This closes a servo motor's rear and carries its floating ball bearing, encoder and two cable sockets. Datum: the housing's rear face; 0° is the socket side.
- Housing: bore 100 mm; M4 screws on a 108 mm circle at 70, 110, 250, 290°; 3 mm dowel at 180°
- Bearing 47 x 14, from 2 mm in front to 12 mm behind, then a spring 2 mm high; 190 N across, 130 N along
- Encoder 36.5 mm across: arm seat 17 mm behind, M3 screws on a 53 mm circle at 90 and 270°
- Cover: joint 40 mm behind, bore 68 mm, M3 screws on an 84 mm circle at 45°
- Sockets: flats 57 mm from the axis, centres 18 mm either side and 15.5 mm behind; 20.7 mm pilots, M3 screws 22.6 mm apart in a square
- Earth screw M4, inside
- Fan cowl: M5 thread-forming screws, 97 mm circle, 90, 180, 270°
- M8 washers pass on a 130 mm circle at 45°
- IP65; 10,000 a year

So many seats on three sides call for a casting. A380 is die-cast with one slide, which forms both sockets' ways; turning and milling finish the seats.

Two rooms lie back to back. The front one is hollowed round a 55 mm hub for the bearing, with five ribs 4.2 mm thick at the root. The rear one is a 63 mm well for the encoder. A 3 mm web parts them, with a 30 mm hole for the encoder's shaft, and a window at 33° passes its leads.

The bearing's seat ends 14 mm behind the joint, which leaves the spring its 2 mm. An O-ring groove in the seat keeps the outer ring centred and from creeping.

Outside, a 6 mm collar with four grooves lets the M8 washers pass. Behind it a cone narrows from 99 to 84 mm. Three blocks on it have cored holes, 15 mm deep, for the fan cowl. The earth screw has its own boss, 3 mm in front of the joint.

CAD program (CadQuery, mm):

```python
"""Rear shield. Origin: the joint with the housing. It carries the floating bearing, the encoder and both sockets."""

import math
import cadquery as cq

FLANGE_T = 9
BOLT_CIRCLE = 130
DRAFT_OUT, DRAFT_IN, CORE_DRAFT = 1.5, 3, 2
CAST_R = 1.5
ROOT_R = 0.6
LEAD_IN = 0.6
PLAY = 0.04
CORD_DEPTH = 1.15
CORD_GROOVE = 2
HOUSING_L = 195
BORE = 100
FLUTE_R = 9  # clears an M8 washer
SPIGOT_L = 5
SPIGOT_MOUTH = 93.6
SPIGOT_LAND = 1.5
TIE_CIRCLE = 108
TIE_ANGLE = 70
TIE_D = 4
TIE_ANGLES = (TIE_ANGLE, 180 - TIE_ANGLE, 180 + TIE_ANGLE, -TIE_ANGLE)
DOWEL_L = 8
DOWEL_SLIP = 3.1
POCKET_R = 1.2
REAR_D = 47
REAR_W = 14
REAR_AT = -202
REAR_MIDDLE = REAR_AT - REAR_W / 2
WAVE_H = 2
TAIL_AT = REAR_AT - REAR_W - WAVE_H
SHIELD_AT = -FLANGE_T - HOUSING_L
SHIELD_L, RIM_D, RIM_T = 40, 117, 6
CONE_D, CONE_ROOT_R, COVER_D = 99, 1.2, 84
BLOCK_W, BLOCK_L, BLOCK_R, BLOCK_ROOT_R, BLOCK_EDGE_R, CHANNEL_W, CHANNEL_DEPTH = 15, 25, 57.3, 37.5, 0.8, 5.5, 4
FAN_HOLE, FAN_HOLE_R, FAN_HOLE_DEPTH = 4.6, 48.5, 15  # for a fan cowl's thread-forming screws
SHELL_T, SHELL_END_T, WELL_D, WELL_WALL, WELL_FLOOR, TAIL_HOLE = 3.2, 3.8, 63, 2.7, -17, 30
REAR_HUB_D, REAR_HUB_TOP = 55, 3
SEAT_FLOOR = TAIL_AT - SHIELD_AT
REAR_RIB_R, REAR_RIB_L, REAR_RIB_T, REAR_RIB_DRAFT = 37, 26, 4.2, 2.3
ARM_BOSS_D, ARM_BOSS_H = 8, 10
WINDOW_ANGLE, WINDOW_R, WINDOW_L, WINDOW_W, WINDOW_END = 33, 34.5, 8, 12, -26
EARTH_R, EARTH_ANGLE, EARTH_BOSS_W, EARTH_BOSS_RUN = 31, 300, 10, 6
PAD_X, PAD_Y, PAD_Z, PAD_W, PAD_ROOT, PAD_POCKET_W = 57, 18, -15.5, 30, 31, 24.2
PAD_HOLE, PAD_SEAT, WAY_D, WAY_L = 21, 2.5, 20.2, 23.5
PAD_CORE_D, PAD_CORES = 4.2, (-33, 33)  # they thin the pads' corners, under the housing's face
EAR_CIRCLE = COVER_D
EAR_D = 8
EAR_RUN = 32
EAR_DRAFT = 4
COVER_BORE = 68
COVER_PILOT_L = 2.5
ARM_CIRCLE = 53
SOCKET_PITCH = 22.6
CLEAR = {3: 3.4, 4: 4.5}
TAP_DRILL = {3: 2.5, 4: 3.3, 5: 4.2, 8: 6.8}
TAPPED = {"cover": (3, 5.6), "arm": (3, 7), "socket": (3, 6.5), "brake": (4, 10), "earth": (4, 9), "tie": (TIE_D, 12)}  # thread, its depth
PITCH = {3: 0.5, 4: 0.7, 5: 0.8, 8: 1.25}


def slope(angle):
    return math.tan(math.radians(angle))


def around(radius, angle, z=0):
    return (radius * math.cos(math.radians(angle)), radius * math.sin(math.radians(angle)), z)


def half_section(*corners):
    """A section to revolve about Z, through corners (radius, z) or (radius, z, fillet)."""
    section = cq.Sketch().polygon([corner[:2] for corner in (*corners, corners[0])])
    for r, z, *radius in corners:
        if radius:
            section = section.reset().vertices(cq.selectors.NearestToPointSelector((r, z, 0))).fillet(radius[0])
    return section.reset()


def turned(section):
    return cq.Workplane("XZ").placeSketch(section).revolve(360, (0, 0, 0), (0, 1, 0))


def drafted(section, z, run, draft):
    """The faces of a section, extruded along Z from height z, with sharp corners kept sharp."""
    solids = []
    for face in section:
        start = face.outerWire().moved(cq.Location((0, 0, z)))
        end = start.offset2D(-abs(run) * slope(draft), "intersection")[0].moved(cq.Location((0, 0, run)))
        solids.append(cq.Solid.makeLoft([start, end]))
    return cq.Workplane().newObject(solids).clean()


def placed(tool, where):
    """Copies of a tool at the points of a workplane."""
    return where.eachpoint(lambda loc: tool.val().moved(loc), True)


def cone(bottom_r, top_r, height, z=0):
    return cq.Workplane(obj=cq.Solid.makeCone(bottom_r, top_r, height, cq.Vector(0, 0, z)))


def new_edges(body, *parts):
    """The edges of a body where its parts meet: those that none of the parts had."""
    old = cq.Compound.makeCompound([edge for part in parts for edge in part.edges().vals()])
    return body.edges().filter(lambda edge: cq.Vertex.makeVertex(*edge.positionAt(0.4).toTuple()).distance(old) > 1e-3)


def ring_section(bore, outside, low, high):
    return half_section((bore / 2, low), (outside / 2, low), (outside / 2, high), (bore / 2, high))


def drill_depth(thread, depth):
    """The full diameter of a blind tap drill goes three pitches past the thread."""
    return depth + 3 * PITCH[thread]


def tapped_hole(thread, depth):
    """A blind tapped hole from z = 0 downward, with the point of a 140 degree drill."""
    core, floor = TAP_DRILL[thread] / 2, -drill_depth(thread, depth)
    return turned(half_section((0, 0), (thread / 2, 0), (thread / 2, -depth), (core, -depth), (core, floor), (0, floor - core * slope(20))))


def spigot_corners(base, way):
    """The outside of a shield's spigot with its O-ring groove, from the joint face to the tip."""
    r = (BORE - PLAY) / 2
    root = BORE / 2 - CORD_DEPTH
    groove = [(r, SPIGOT_LAND), (root, SPIGOT_LAND), (root, SPIGOT_LAND + CORD_GROOVE), (r, SPIGOT_LAND + CORD_GROOVE)]
    steps = [(r, 0), *groove, (r, SPIGOT_L - LEAD_IN), (r - LEAD_IN, SPIGOT_L)]
    return [(radius, base + way * height) for radius, height in steps]


def creep_groove(seat, middle):
    """For an O-ring that centres a bearing's outer ring and keeps it from creeping in the warm aluminium."""
    return turned(ring_section(seat - 1, seat + 2 * CORD_DEPTH, middle - CORD_GROOVE / 2, middle + CORD_GROOVE / 2))


def ear_section():
    """The cover's four ears and their bosses are the corners of one square."""
    side = EAR_CIRCLE / math.sqrt(2) + EAR_D
    return cq.Sketch().rect(side, side).vertices().fillet(EAR_D / 2).reset()


TIE_POINTS = [around(TIE_CIRCLE / 2, angle)[:2] for angle in TIE_ANGLES]
DOWEL_POINT = (-TIE_CIRCLE / 2, 0)
SOCKET_PLANES = [cq.Plane((PAD_X, side * PAD_Y, PAD_Z), (0, 0, 1), (1, 0, 0)) for side in (-1, 1)]
DOWEL_DEPTH = DOWEL_L / 2 + 1


def rear_room_corners():
    """The room on the stator's side of the rear shield, from the spigot's tip round to the hub's end."""
    end = SHELL_T - SHIELD_L + 0.3
    well = WELL_D / 2 + WELL_WALL
    return [(SPIGOT_MOUTH / 2, SPIGOT_L), (CONE_D / 2 - SHELL_T, -RIM_T + 1), (COVER_D / 2 - SHELL_END_T, end, POCKET_R),
            (well + (SEAT_FLOOR - end) * slope(CORE_DRAFT), end, POCKET_R), (well, SEAT_FLOOR, CAST_R),
            (REAR_HUB_D / 2 + (REAR_HUB_TOP - SEAT_FLOOR) * slope(CORE_DRAFT), SEAT_FLOOR, CAST_R), (REAR_HUB_D / 2, REAR_HUB_TOP)]


WELL_MOUTH_R = WELL_D / 2 + (SHIELD_L + COVER_PILOT_L + WELL_FLOOR) * slope(CORE_DRAFT)
PAD_L = PAD_W / 2 - PAD_Z


def lead_window():
    """The way of the encoder's leads, through the corner of the well."""
    section = cq.Sketch().rect(WINDOW_L, WINDOW_W).vertices().fillet(2).reset()
    window = drafted(section, SEAT_FLOOR + 1, WINDOW_END - SEAT_FLOOR - 1, DRAFT_IN)
    return window.translate((WINDOW_R, 0, 0)).rotate((0, 0, 0), (0, 0, 1), WINDOW_ANGLE)


def socket_way():
    """The cored way from a socket's pad down into the shield."""
    corners = (0, 0), (PAD_HOLE / 2, 0), (PAD_HOLE / 2, -PAD_SEAT), (WAY_D / 2, -PAD_SEAT), (WAY_D / 2 - WAY_L * slope(CORE_DRAFT), -WAY_L), (0, -WAY_L)
    return turned(half_section(*corners))


def rear_room():
    """That room, with a pocket under each pad, less five ribs and the bosses for the torque arm and the earth screw."""
    room = turned(half_section(*rear_room_corners(), (0, REAR_HUB_TOP), (0, SPIGOT_L + 1), (SPIGOT_MOUTH / 2, SPIGOT_L + 1)))
    for side in (-1, 1):
        pocket = (
            cq.Sketch()
            .push([(PAD_X / 2, side * PAD_Y)])
            .rect(PAD_X, PAD_POCKET_W)
            .reset()
            .circle(CONE_D / 2 - SHELL_T - 0.1, mode="i")
            .circle(WELL_D / 2 + WELL_WALL + 1, mode="s")
            .reset()
            .vertices()
            .fillet(1.6)
            .reset()
        )
        room = room.union(drafted(pocket, 2 - RIM_T, SHELL_T + RIM_T - 2 - PAD_L, REAR_RIB_DRAFT))

    ribs = (
        cq.Workplane(origin=(0, 0, SHELL_T - SHIELD_L))
        .polarArray(REAR_RIB_R, 60, 240, 5)
        .rect(REAR_RIB_L, REAR_RIB_T)
        .extrude(SHIELD_L - SHELL_T + SEAT_FLOOR + 3, taper=REAR_RIB_DRAFT)
    )
    room = new_edges(room.cut(ribs), room, ribs).fillet(ROOT_R)

    arm_points = [(0, ARM_CIRCLE / 2, SEAT_FLOOR - 1), (0, -ARM_CIRCLE / 2, SEAT_FLOOR - 1)]
    arm_bosses = placed(cone(ARM_BOSS_D / 2, ARM_BOSS_D / 2 - 0.4, ARM_BOSS_H), cq.Workplane().pushPoints(arm_points))
    room = new_edges(room.cut(arm_bosses), room, arm_bosses).fillet(ROOT_R)

    earth_boss = (
        cq.Workplane(origin=(0, 0, SHELL_T - SHIELD_L))
        .pushPoints([around(EARTH_R - EARTH_BOSS_RUN / 2, EARTH_ANGLE)])
        .slot2D(EARTH_BOSS_RUN + EARTH_BOSS_W, EARTH_BOSS_W, EARTH_ANGLE)
        .extrude(SHIELD_L - SHELL_T + REAR_HUB_TOP, taper=DRAFT_OUT)
    )
    edges = new_edges(room.cut(earth_boss), room, earth_boss)
    return edges.filter(lambda edge: edge.Center().z < REAR_HUB_TOP - 0.1).fillet(ROOT_R)


def fan_block():
    """Two ribs with a channel between them, on the +X side."""
    section = (
        cq.Sketch()
        .push([((BLOCK_R + BLOCK_ROOT_R) / 2, 0)])
        .rect(BLOCK_R - BLOCK_ROOT_R, BLOCK_W)
        .reset()
        .push([(BLOCK_R, 0)])
        .rect(2 * CHANNEL_DEPTH, CHANNEL_W, mode="s")
        .reset()
    )
    return (
        drafted(section, -RIM_T + 1, -BLOCK_L - 1, 1)
        .edges()
        .filter(lambda edge: edge.Center().x > COVER_D / 2 - 2 and edge.Center().z < -RIM_T)
        .fillet(BLOCK_EDGE_R)
    )


pilot_r, pilot_end = (COVER_BORE - PLAY) / 2, -SHIELD_L - COVER_PILOT_L
rim = (
    cq.Sketch()
    .circle(RIM_D / 2)
    .push([around(BOLT_CIRCLE / 2, angle)[:2] for angle in (45, 135, 225, 315)])
    .circle(FLUTE_R - 0.2, mode="s")
    .reset()
    .vertices("not >X")  # all but the circle's own start
    .fillet(CAST_R)
    .reset()
)
shield = drafted(rim, 0, -RIM_T, DRAFT_OUT).faces("<Z").edges().fillet(ROOT_R)
shield = shield.union(turned(half_section(
    (0, SPIGOT_L), *spigot_corners(0, 1)[::-1], (CONE_D / 2, -1), (CONE_D / 2, -RIM_T + 0.2), (COVER_D / 2, -SHIELD_L),
    (pilot_r, -SHIELD_L), (pilot_r, pilot_end + 0.5), (pilot_r - 0.5, pilot_end), (0, pilot_end))))

# Three rib groups, and four bosses for the cover's screws
blocks = placed(fan_block(), cq.Workplane().polarArray(0, 90, 180, 3))
shield = (
    new_edges(shield.union(blocks), shield, blocks)
    .filter(lambda edge: edge.Center().z < -RIM_T - 1)
    .fillet(CAST_R)
)
root = half_section((COVER_D / 2, -1), (TIE_CIRCLE / 2, -1), (TIE_CIRCLE / 2, -RIM_T), (CONE_D / 2, -RIM_T, CONE_ROOT_R), (COVER_D / 2, 4 - SHIELD_L))
shield = shield.union(turned(root))
fan_holes = cq.Workplane(origin=(0, 0, -RIM_T - BLOCK_L - 1)).polarArray(FAN_HOLE_R, 90, 180, 3)
shield = shield.cut(placed(cone(FAN_HOLE / 2 + 0.4, FAN_HOLE / 2 - 0.3, FAN_HOLE_DEPTH + 1), fan_holes))
shield = shield.union(drafted(ear_section(), -SHIELD_L, EAR_RUN, -EAR_DRAFT))

# Pads for the sockets
pad_run = PAD_X - PAD_ROOT + 2
pads = cq.Sketch().push([(PAD_ROOT + pad_run / 2, PAD_Y), (PAD_ROOT + pad_run / 2, -PAD_Y)]).rect(pad_run, PAD_W).reset()
shield = shield.union(drafted(pads, 0, -PAD_L, DRAFT_OUT))
shield = shield.cut(cq.Workplane().box(PAD_W, RIM_D, 2 * SHIELD_L, centered=(False, True, True)).translate((PAD_X, 0, 0)))
for plane in SOCKET_PLANES:
    shield = shield.cut(placed(socket_way(), cq.Workplane(plane).pushPoints([(0, 0)])))
    shield = shield.cut(placed(tapped_hole(*TAPPED["socket"]), cq.Workplane(plane).rarray(SOCKET_PITCH, SOCKET_PITCH, 2, 2)))
pad_cores = cq.Workplane().pushPoints([around(TIE_CIRCLE / 2, angle) for angle in PAD_CORES])
shield = shield.cut(placed(cone(PAD_CORE_D / 2 - 0.4, PAD_CORE_D / 2, RIM_T, -RIM_T), pad_cores))

# Hollowed from the front; the encoder's well from the rear
shield = shield.cut(rear_room())
well = half_section((0, REAR_HUB_TOP), (REAR_D / 2 + LEAD_IN, REAR_HUB_TOP), (REAR_D / 2, REAR_HUB_TOP - LEAD_IN), (REAR_D / 2, SEAT_FLOOR),
                    (TAIL_HOLE / 2, SEAT_FLOOR), (TAIL_HOLE / 2, WELL_FLOOR), (WELL_D / 2, WELL_FLOOR, ROOT_R), (WELL_MOUTH_R, pilot_end), (0, pilot_end))
shield = shield.cut(turned(well))
shield = shield.cut(creep_groove(REAR_D, REAR_MIDDLE - SHIELD_AT))
shield = shield.cut(lead_window())

# Holes
shield = shield.cut(cq.Workplane().pushPoints(TIE_POINTS).circle(CLEAR[TIE_D] / 2).extrude(-RIM_T - 1))
shield = shield.cut(cq.Workplane().pushPoints([DOWEL_POINT]).circle(DOWEL_SLIP / 2).extrude(-DOWEL_DEPTH))
shield = shield.cut(tapped_hole(*TAPPED["earth"]).translate(around(EARTH_R, EARTH_ANGLE, REAR_HUB_TOP)))
for z, circle, count, start, name in ((-SHIELD_L, EAR_CIRCLE, 4, 45, "cover"), (WELL_FLOOR, ARM_CIRCLE, 2, 90, "arm")):
    holes = cq.Workplane(cq.Plane((0, 0, z), (1, 0, 0), (0, 0, -1))).polarArray(circle / 2, start, 360, count)
    shield = shield.cut(placed(tapped_hole(*TAPPED[name]), holes))

result = shield
```
